For each of the two "eyes" of an ultrasonic distance sensor we need a ring that glows.

- Datum: the front of the circuit board, z = 0. Small LEDs on the board light the ring from behind.
- In the middle stands a transducer, 12.6 mm across and 9.5 high, which must stay free to vibrate.
- The housing's front wall lies from z = 8.1 to 9.7, with an 18 mm round opening on the same axis.
- The second eye's axis is 24 mm away.
- Children will press on the ring; it may go neither in nor out.
- Indoor use.
- 200,000 a year.

Clear acrylic carries the LEDs' light forward, and a polished mould keeps it bright.

A sleeve 1.1 to 1.3 mm thick stands on the board, so a finger's push goes straight into the board and not into the transducer. The ring's bore is 13.4 mm at its narrowest, which leaves 0.4 mm all round the can. The ring lies loose, and its nose can shift 0.12 mm sideways in the opening, so with a closer bore that left only 0.1 mm, the ring could rest on the can and damp it. With the ring pushed fully to one side, nearly 0.3 mm stays free.

A 19.4 mm flange, 1 mm thick, lies behind the 18 mm opening and stops the ring from coming out. Its front is at 7.9 mm, 0.2 short of the wall, so closing the housing doesn't squeeze the ring against the board. Two such flanges leave 4.6 mm between the eyes.

The nose fills the opening and ends flush at 9.7 mm. Inside and out, the ring tapers away from the flange's front edge, where the mould parts.

The model, in build123d:

```python
"""Light ring. A clear ring round a transducer: it stands on the board, and its flange lies behind the face."""

from build123d import *

def turned(points, arc=360):
    """A solid of revolution about Z from (radius, z) corners."""
    with BuildPart() as part:
        with BuildSketch(Plane.XZ):
            Polygon(*points, align=None)
        revolve(axis=Axis.Z, revolution_arc=arc)
    return part.part


LONG_REACH = 20.6
SONAR_FACE = 31.9
SONAR_WALL = 1.6
EYE_D = 18
EYE_FLANGE = 19.4
TRANSDUCER_D = 12.6
SONAR_BACK = 0.6
SONAR_BOARD_Z, SONAR_BOARD = SONAR_BACK + LONG_REACH, 1
RING_SEAT = SONAR_FACE - SONAR_WALL - SONAR_BOARD_Z - SONAR_BOARD - 0.2

# The bore clears the transducer by more than the nose can shift in its opening
bore, seat, nose = TRANSDUCER_D / 2 + 0.4, RING_SEAT, SONAR_FACE - SONAR_BOARD_Z - SONAR_BOARD
with BuildPart() as ring:
    add(turned([(bore + 0.1, 0), (bore + 1.2, 0), (bore + 1.3, seat - 1), (EYE_FLANGE / 2 - 0.1, seat - 1), (EYE_FLANGE / 2, seat), (EYE_D / 2 - 0.1, seat),
                (EYE_D / 2 - 0.3, nose), (bore + 0.3, nose), (bore, seat)]))

result = ring.part
```
